Background: a suction plate hangs under its carrier and is turned by hand through 90°. The pivot joins them and carries the plate.

- Carrier floor: 5 mm thick, with a 36.6 mm hole.
- On the floor lies a plastic thrust washer, 60 mm outside, 36.6 mm inside, 2 mm thick. The pivot bears down on it.
- Below the floor is the plate's foot, 8 mm thick steel. Its underside lies flat on another plate, so nothing may stand out there.
- The joint must turn freely when unloaded and never clamp the washer.
- Hanging load 1.35 kN. With the slab upright, a tilting moment of about 70 N m acts as well.
- It must come apart to renew the washer.
- 600 a year.

A headed stud does the job: a 36 mm neck through the floor and a 60 mm head that covers the whole washer. With the slab flat, the washer carries only about 0.8 N/mm².

The neck's length sets the play. Floor and washer make 7 mm, and the neck is 7.4 mm, so it seats on the foot and leaves 0.4 mm free however hard the screws are tightened.

Three M6 threads on an 11 mm radius take countersunk screws from below, which keeps the foot's underside flat and lets the joint come apart. They also stop the pivot from turning loose, as a single central screw could. Threads run through the full 12.4 mm, ample for the 1.8 kN that the tilting moment can put on one screw.

The head is 5 mm thick. The round form is turned from bar in one go, the two outer rims get 0.8 mm chamfers, and the three holes are tapped in a jig.

CAD program (CadQuery, mm):

```python
"""Pivot."""

import cadquery as cq

LEAD_IN = 0.8
PIVOT_D = 36
PIVOT_HEAD = 60
PIVOT_HEAD_T = 5
PIVOT_CIRCLE = 11
FLOOR_T, THRUST_T, THRUST_PLAY = 5, 2, 0.4
PIVOT_NECK = FLOOR_T + THRUST_T + THRUST_PLAY

pivot = (
    cq.Workplane("XY")
    .circle(PIVOT_D / 2)
    .extrude(PIVOT_NECK)
    .faces(">Z")
    .workplane()
    .circle(PIVOT_HEAD / 2)
    .extrude(PIVOT_HEAD_T)
    .faces("<Z or >Z")
    .edges()
    .chamfer(LEAD_IN)
    .faces(">Z")
    .workplane()
    .polarArray(PIVOT_CIRCLE, 0, 360, 3)
    .hole(6)
)

result = pivot
```
